The end wall of a demolition machine's chassis has a service opening 390 mm wide and 190 mm high, centred 123 mm above the chassis underside, through which fitters reach the wheel motors' hoses; this part closes it against rubble but lets four cables of 8 to 24 mm and one 24 mm hose through a central field about 80 mm wide and 140 mm high. Four M10 threads in the wall lie 220 mm each side of the centre line, at heights of 70 and 190 mm, and a drain plug with a 26 mm head sits 60 mm off centre at a height of 262 mm and must stay free. It carries no load beyond knocks from debris, and one is fitted to each of 40 machines a year.

A flat plate does this job, so it is laser-cut from 5 mm S235 with no bends. That is stiff enough for knocks, and at about 3.5 kg one hand can hold it while the screws go in.

The plate is 476 × 230 mm. It overlaps the opening by 43 mm at each side, which brings the four 11 mm screw holes onto solid wall, their centres 18 mm from the plate's edge. Its top edge lies at 240 mm, 9 mm below the drain plug's head, so oil can be drained with the cover on.

Cables and hose pass a slot 100 mm wide, from a height of 50 mm up through the top edge. A window closed all round would hold the cover on the service opening until four cables and a hose were disconnected. With the slot, the unscrewed cover is drawn a little off the wall and comes free of cables and hose when it is lowered by about 190 mm; the chassis underside stands 285 mm above the floor. Above 218 mm the wall closes the slot from behind, and on both sides of it the plate still rests on the wall above and below the opening.

A bare laser-cut rim so close to the bundle could chafe through the sheaths, that of the motor's 400 V cable among them, so rubber edging about 3 mm thick is pushed onto the slot's rim. It leaves 94 mm clear, about 7 mm on each side of the bundle, and follows the 15 mm radius of the slot's lower corners. The edging ends at a height of 215 mm, just below the opening's top edge, or it would hold the plate off the wall. The outer corners are rounded to 20 mm.

CAD program (build123d, mm):

```python
"""Drive cover."""

import math
from build123d import *

CLEAR = {3: 3.4, 4: 4.5, 5: 5.5, 6: 6.6, 8: 9, 10: 11, 12: 13.5, 16: 17.5, 20: 22}
COVER_T = 5
DRIVE_COVER_SCREWS = [(y, z) for y in (-220, 220) for z in (70, 190)]
COVER_Z = 125
SLOT_W, SLOT_LOW = 100, 50  # rubber edging 3 thick is pushed onto the slot's rim, up to a height of 215


def face_of(arcs):
    """A face, normal +Z, from corners (start, middle, end) joined by straight lines."""
    edges = []
    for (a, m, b), following in zip(arcs, arcs[1:] + arcs[:1]):
        if (b - a).length > 1e-6:
            edges.append(Edge.make_three_point_arc(a, m, b))
        if (following[0] - b).length > 1e-6:
            edges.append(Edge.make_line(b, following[0]))
    face = Face(Wire(edges))
    return face if face.normal_at().Z > 0 else -face


def outline(*corners):
    """A sketch through corners (x, y) or (x, y, fillet radius)."""
    points, arcs = [Vector(c[0], c[1]) for c in corners], []
    for k, (p, corner) in enumerate(zip(points, corners)):
        if len(corner) == 2:
            arcs.append((p, p, p))
            continue
        back, on = (points[k - 1] - p).normalized(), (points[(k + 1) % len(points)] - p).normalized()
        half, r = math.acos(back.dot(on)) / 2, corner[2]
        arcs.append((p + back * (r / math.tan(half)), p + (back + on).normalized() * (r / math.sin(half) - r), p + on * (r / math.tan(half))))
    return face_of(arcs)


def oblong(length, width, radius=0, at=(0, 0)):
    return outline(*[(at[0] + x * length / 2, at[1] + y * width / 2, *[radius] * bool(radius)) for x, y in ((-1, -1), (1, -1), (1, 1), (-1, 1))])


def holes(points, diameter, plane=Plane.XY):
    """Holes right through, square to the plane."""
    with Locations(*[plane.location * Pos(*p) for p in points]):
        Hole(diameter / 2)


def window(sketch, plane=Plane.XY):
    """Cuts the sketch right through."""
    extrude(plane * sketch, 3000, both=True, mode=Mode.SUBTRACT)


with BuildPart() as part:
    extrude(oblong(476, 230, 20, (0, COVER_Z)), COVER_T)
    holes(DRIVE_COVER_SCREWS, CLEAR[10])
    window(outline((-SLOT_W / 2, SLOT_LOW, 15), (SLOT_W / 2, SLOT_LOW, 15), (SLOT_W / 2, 250), (-SLOT_W / 2, 250)))  # out through the top edge, so that the cover comes off past cables and hose

result = part.part
```
